Job: carry the handle's torque through the wall of a water valve to its ball, without leaking. Heights are from the ball's centre.

- Ball: 60 mm, with a slot 7.8 mm wide on top, floor at 22 mm, open at both ends.
- Body: 22 mm bore from 37.5 to 62 mm. Below it a ring faces down at 34.5 mm, 23.5 mm inside and 28.6 mm outside.
- The stem is put in from inside, through a chamber 67.8 mm across.
- Two bought O-rings, 17.5 x 2.5 mm, seal in the bore.
- Handle: its socket starts at 63 mm, is 19.2 mm round with flats 15.04 mm apart and parallel to the ball's slot, and narrows upward at 0.6 degrees a side.
- Torque 7 N m; water at 10.3 bar, which must not be able to drive the stem out.
- 100,000 a year.

At this volume I mould the stem in PVC-U, in a split cavity with a slide for the drive and the core hole. Collar, journal and grooves are then turned, so that no seam crosses a seal.

The journal is 21.9 mm and the groove roots 17.9 mm, which leaves 2.05 mm for a 2.5 mm ring: 18% squeeze before stretch. Pressure lifts the stem with 390 N. The 28 mm collar takes that on the body's ring at about 2 MPa, and can't pass the bore.

The key is 7.5 x 26 mm and stops 1 mm above the slot's floor, which leaves room for the gate's mark on its end. The whole stem is 60 mm long and fits upright in the chamber.

The drive is weaker than the grooves: as a 15 mm round with an 8 mm hole, it sees 11.5 MPa of shear at 7 N m, against 6.4. So a forced stem shouldn't break at its seals.

The part in FreeCAD (millimetres):

```python
"""Stem."""

from math import radians, tan

import FreeCAD as App
import Part
from FreeCAD import Vector

DRAFT = 1
CORE_DRAFT = 0.6
LEDGE_Z = 34.5
STEM_BORE_R = 11
STEM_GROOVE = 3.4
STEM_ROOT_R = 8.95
STEM_RING_Z = (40, 47)
SLOT_Z = 22  # floor of the ball's slot, which runs along Y
STEM_R, STEM_TOP, STEM_CORE_R, STEM_CORE_Z = STEM_BORE_R - 0.05, 83, 4.2, 33
COLLAR_R, COLLAR, SPLIT_DRAFT, STEM_FILLET = 14, 3.5, 3, 0.8
KEY, KEY_LONG, KEY_Z = 7.5, 26, SLOT_Z + 1  # the gate's vestige on the key's end clears the slot's floor
DRIVE_R, DRIVE_FLATS, DRIVE_Z = 9.5, 15, 63


def slope(run, angle=DRAFT):
    return run * tan(radians(angle))


def drive(top, play=0, flats_play=0):
    """The stem's tapered drive with its two flats, or the handle's socket for it."""
    height = top - DRIVE_Z
    inset = slope(height, CORE_DRAFT)
    radius = DRIVE_R + play / 2
    half = (DRIVE_FLATS + flats_play) / 2
    cone = Part.makeCone(radius, radius - inset, height, Vector(0, 0, DRIVE_Z))
    outline = [(-half, DRIVE_Z), (half, DRIVE_Z), (half - inset, top), (inset - half, top), (-half, DRIVE_Z)]
    flats = Part.Face(Part.makePolygon([Vector(x, -STEM_R, z) for x, z in outline]))
    return cone.common(flats.extrude(Vector(0, 2 * STEM_R, 0)))


under = LEDGE_Z - COLLAR
grooves = [(r, z + side * STEM_GROOVE / 2) for z in STEM_RING_Z for r, side in ((STEM_R, -1), (STEM_ROOT_R, -1), (STEM_ROOT_R, 1), (STEM_R, 1))]
bottom = (0, under - slope(COLLAR_R, SPLIT_DRAFT))
section = [bottom, (COLLAR_R, under), (COLLAR_R, LEDGE_Z), (STEM_R, LEDGE_Z), *grooves, (STEM_R, DRIVE_Z), (0, DRIVE_Z), bottom]
stem = Part.Face(Part.makePolygon([Vector(r, 0, z) for r, z in section])).revolve(Vector(0, 0, 0), Vector(0, 0, 1), 360)

circles = [e for e in stem.Edges if isinstance(e.Curve, Part.Circle)]
groove_roots = [e for e in circles if abs(e.Curve.Radius - STEM_ROOT_R) < 1e-4]
collar_corner = [e for e in circles if abs(e.Curve.Radius - STEM_R) < 1e-4 and abs(e.Curve.Center.z - LEDGE_Z) < 1e-4]
stem = stem.makeFillet(STEM_FILLET, groove_roots + collar_corner)

stem = stem.fuse(drive(STEM_TOP)).removeSplitter()
top_face = max(stem.Faces, key=lambda f: f.CenterOfMass.z)
stem = stem.makeChamfer(STEM_FILLET, top_face.Edges)

key_height = LEDGE_Z - KEY_Z - 1
key_fillet = 1
y, z = KEY_LONG / 2 - key_fillet, key_height / 2 - key_fillet
key_mid = KEY_Z + key_height / 2
corners = [(-y, -z), (y, -z), (y, z), (-y, z), (-y, -z)]
key_core = Part.makePolygon([Vector(0, cy, key_mid + cz) for cy, cz in corners])
key_middle = key_core.makeOffset2D(key_fillet)
key_side = key_core.makeOffset2D(key_fillet - slope(KEY / 2))
key = Part.makeLoft(
    [key_side.translated(Vector(-KEY / 2, 0, 0)), key_middle, key_side.translated(Vector(KEY / 2, 0, 0))],
    True,  # solid
    True,  # ruled
)

core_depth = STEM_TOP - STEM_CORE_Z
core = Part.makeCone(STEM_CORE_R - slope(core_depth, CORE_DRAFT), STEM_CORE_R, core_depth, Vector(0, 0, STEM_CORE_Z))

result = stem.fuse(key).cut(core).removeSplitter()
Part.show(result)
```
